A motor lead enters the palm of a child's powered hand through a wall 1.2 mm thick, and the hole round it has to keep out splashes and sand. The slot in the wall is 8.4 x 4 mm with 1 mm corners, sized for the lead's plug of 7 x 2.8 mm, which is already fitted when it is passed through. The lead's jacket is 1.5 mm thick and crosses the wall 2.5 mm from the slot's centre, along its length. On the inner side a steel edge stands 5 mm from the slot's centre, at that same end. The lead bends each time the thumb is swung. The seal must come out again for service; 150 a year are needed.

The plug is far bigger than the lead, so the seal cannot be threaded on. It is slit instead: a razor cut runs from the lead's hole out through one long side, and the grommet opens over the jacket once the plug is through.

Silicone is soft enough for that and for snapping into the slot by hand. The hole is 1.4 mm for the 1.5 mm jacket, so it grips and seals. The body is 0.1 mm larger than the slot each way, for the same reason.

A lip on each face, 0.6 mm thick, holds it in the wall. The lips reach 0.7 mm past the slot, to 4.9 mm from its centre, which just clears the steel edge.

It is pressed in a two-part mould, where a pin forms the hole alone. A razor blade then cuts the slit without removing any silicone, so that the full 8.5 mm is pressed shut in the slot of 8.4 mm. A blade on the pin could form hole and slit together, but a slit moulded 0.2 mm wide does not seal: it leaves 8.5 - 0.2 = 8.3 mm of silicone, so it can stand 0.1 mm open to splashes and fine sand.

The model, in build123d:

```python
"""Lead grommet. Seals the slot in the wall (the liner) and grips the thumb's lead.

The origin is the hand's: the slot's centre is at x = -10, z = 40, its length runs along x, and the wall from y = 3.3 (inner side) to 4.5.
"""

from build123d import *

SWIVEL = (-12, 10.5)  # upright axis of the thumb
JACKET_D = 1.5
FRAME_Y, FRAME_T = -1.7, 5
FRAME_FRONT = FRAME_Y + FRAME_T
SCOOP_Y = 6
LINER_T = 1.2
GROMMET_AT, GROMMET_SLOT, GROMMET_R = (-10, 40), (8.4, 4), 1  # x, z; the thumb's plug, 7 x 2.8, passes the slot
GROMMET_HOLE, GROMMET_LIP, GROMMET_T = (SWIVEL[0] - 0.5, GROMMET_AT[1]), 0.7, 0.6  # the lead goes in behind the swivel
BOSS_D = 5.6
Y = Vector(0, 1, 0)


def through(sketch, y0, y1, mode=Mode.ADD):
    """Extrudes an (x, z) sketch from y0 to y1."""
    return extrude(Plane.XZ.offset(-y0) * sketch, y1 - y0, dir=Y, mode=mode)


def boss(x, z, y0, y1, d=BOSS_D):
    return Solid.make_cylinder(d / 2, y1 - y0, Plane((x, y0, z), z_dir=Y))


LINER_FRONT = FRAME_FRONT + LINER_T


def grommet_slot(grow=0.0):
    with BuildSketch() as slot:
        with Locations(GROMMET_AT):
            RectangleRounded(*(size + 2 * grow for size in GROMMET_SLOT), GROMMET_R + grow)
    return slot.sketch


def grommet_way(y0, y1):
    """The hole for the jacketed lead. The slit that lets it in is cut after moulding, with a razor blade, and has no width."""
    return boss(*GROMMET_HOLE, y0, y1, JACKET_D - 0.1)


with BuildPart() as grommet:
    through(grommet_slot(0.05), FRAME_FRONT, LINER_FRONT)
    for y in (FRAME_FRONT - GROMMET_T, LINER_FRONT):
        through(grommet_slot(GROMMET_LIP), y, y + GROMMET_T)
    add(grommet_way(0, SCOOP_Y), mode=Mode.SUBTRACT)

result = grommet.part
```
